Design the rear half of a two-part piston for an air cylinder with a 32 mm bore.

- The front half is a separate disc. Its near face lies 11.9 mm ahead of this part's rear face, and the two are drawn tight against each other.
- Between them sits a brittle ring magnet, 18 x 28 x 5 mm, with a nylon wear ring around it that guides the piston in the bore.
- This half carries one U-cup seal, 24 x 32 x 3 mm.
- The piston rod enters from the front with an M8 thread that ends level with the rear face. The joint must be airtight.
- When it is screwed on, only the rear face can be reached.
- The rear face lands on a rubber ring of 17 to 26 mm diameter, with up to 3 kN. Air pressure reaches 1.5 MPa.

The magnet must be held without being squeezed. So this half has a spigot 17.8 mm across and 5.2 mm long, 0.2 mm longer than the magnet. The two halves meet metal to metal, and the magnet stays free.

The part is turned from 6061-T6 bar, with rim, seal groove, spigot and thread in one chucking, so they run true to each other. The rim is 31 mm across, 0.5 mm clear of the bore all round, which leaves the guiding to the wear ring. The seal groove is 24 mm at its floor and 3.5 mm wide for the 3 mm U-cup, between lands of 1.5 and 1.7 mm.

The M8 thread runs the full 11.9 mm, about one and a half diameters, and locking adhesive makes it airtight. Two 3 mm holes, 4 mm deep on an 18 mm circle, take a pin driver. They stay 1.5 mm inside the seal groove's floor.

The part in CadQuery (millimetres):

```python
"""Rear half of the piston. Screwed against the front half, with the magnet free between them. Locking adhesive seals its thread and the front half's bore."""

import cadquery as cq

EDGE = 0.5
PISTON_D, PISTON_HALF = 31, 6.7
PIN_HOLE, PIN_CIRCLE = (3, 4), 18  # in the piston's face, for a two-pin driver
CUP_GROOVE, CUP_LAND = (24, 3.5), 1.5  # for U-cups 24 x 32 x 3
MAGNET_BORE = 18
MAGNET_L = 5
MAGNET_PLAY = 0.2
STUB_D = 8
MAGNET_ROOM = MAGNET_L + MAGNET_PLAY


def step(d, start, end, lead=0.0, trail=0.0):
    """Points (radius, y) of one turned diameter, chamfered at its start and its end."""
    way = 1 if end > start else -1
    first = [(d / 2 - lead, start), (d / 2, start + way * abs(lead))] if lead else [(d / 2, start)]
    last = [(d / 2, end - way * abs(trail)), (d / 2 - trail, end)] if trail else [(d / 2, end)]
    return first + last


def piston_half():
    """The rim of either half of the piston, from its outer face: land, U-cup groove, land."""
    end = CUP_LAND + CUP_GROOVE[1]
    return [*step(PISTON_D, 0, CUP_LAND, EDGE), *step(CUP_GROOVE[0], CUP_LAND, end), *step(PISTON_D, end, PISTON_HALF)]


length = PISTON_HALF + MAGNET_ROOM
profile = [
    *piston_half(),
    *step(MAGNET_BORE - MAGNET_PLAY, PISTON_HALF, length, 0, EDGE),
    *step(STUB_D, length, 0, -EDGE, -EDGE),
]
piston = (
    cq.Workplane("XY")
    .polyline(profile)
    .close()
    .revolve(360, (0, 0, 0), (0, 1, 0))
    .copyWorkplane(cq.Workplane("XZ"))
    .polarArray(PIN_CIRCLE / 2, 0, 360, 2)
    .hole(PIN_HOLE[0], PIN_HOLE[1])
)

result = piston
```
